This piece closes the top of a robot's torso frame and carries its head. Datum: the centre of its top face, x across, y fore and aft.

- Two upright frame plates have their inner faces at y = ±71. Each has clearance holes for M4 at x = ±55, 5 mm below the datum.
- Two neck cheeks stand on top, centred at x = ±31, each 15 mm wide and 26 mm deep, with M5 threads in their feet at y = ±7.
- Four spacers with M5 male ends stand at x = ±52, y = ±17 and hold the covers.
- The head camera's cable rises through the middle; its plug needs a 20 mm way.

Somebody will lean on the head: count on 100 N, 230 mm above the datum, in any direction. It's indoors and out of sight. 150 a year.

Everything mates on one flat face and two edges, so a plate will do: 6061-T6, laser-cut to 140 × 144 mm, milled to 142 mm across the two screwed edges, then drilled, tapped and anodised. The 142 mm fills the space between the frame plates, and a raw laser edge this thick is too rough and out of square to seat on them.

The edge screws set the thickness. At 10 mm an M4 thread in the middle of the edge has 3 mm of metal above and below. These threads are 10 mm deep.

The cheeks are screwed from below through four 5.5 mm holes, which keeps heads out of the way on top. The spacers screw into M5 threads through the full thickness. A 24 mm hole passes the plug.

A sideways push of 100 N makes 23 Nm: 370 N up on one cheek, down on the other. In mid-span that bends half the plate by 370 × 142 / 4 = 13 Nm, or 14 MPa over 967 mm³.

CAD program (FreeCAD, mm):

```python
"""Neck plate. The origin is the centre of its underside, 10 mm below the brief's datum; z points up."""

import FreeCAD as App
import Part
from FreeCAD import Vector

PITCH = {2: 0.4, 3: 0.5, 4: 0.7, 5: 0.8, 6: 1, 8: 1.25}
CLEARANCE = {2: 2.4, 3: 3.4, 4: 4.5, 5: 5.5, 6: 6.6, 8: 9, 12: 13.5}
FRAME_W = 142  # between the frame plates
NECK_PLATE = (140, 10)
NECK_SCREWS = (-55, 55)
NECK_STUDS = [(x, y) for x in (-52, 52) for y in (-17, 17)]
CHEEK_X = 31
CHEEK_SCREWS = (-7, 7)
UP, DOWN = Vector(0, 0, 1), Vector(0, 0, -1)


def plain(at, along, d, depth):
    return [Part.makeCylinder(d / 2, depth, at, along)]


def tapped(at, along, m, depth):
    """The drill goes three pitches deeper than the thread."""
    pitch = PITCH[m]
    r = round((m - pitch) * 20) / 20 / 2
    return [
        Part.makeCylinder(m / 2, depth, at, along),
        Part.makeCylinder(r, 3 * pitch, at + along * depth, along),
        Part.makeCone(r, 0, 0.6 * r, at + along * (depth + 3 * pitch), along),
    ]


def cheek_screws(z):
    return [Vector(s * CHEEK_X, y, z) for s in (1, -1) for y in CHEEK_SCREWS]


def neck_holes():
    t = NECK_PLATE[1]
    holes = []
    for at in cheek_screws(t):
        holes += plain(at, DOWN, CLEARANCE[5], t + 0.5)
    for x, y in NECK_STUDS:
        holes += tapped(Vector(x, y, t), DOWN, 5, t + 2)
    for s in (1, -1):
        for x in NECK_SCREWS:
            holes += tapped(Vector(x, s * FRAME_W / 2, t / 2), Vector(0, -s, 0), 4, 10)
    return holes


width, thickness = NECK_PLATE
holes = neck_holes()

part = Part.makeBox(width, FRAME_W, thickness, Vector(-width / 2, -FRAME_W / 2, 0))
part = part.cut(Part.makeCylinder(12, thickness, Vector(0, 0, 0), UP))
for hole in holes:
    part = part.cut(hole)

result = part.removeSplitter()
Part.show(result)
```
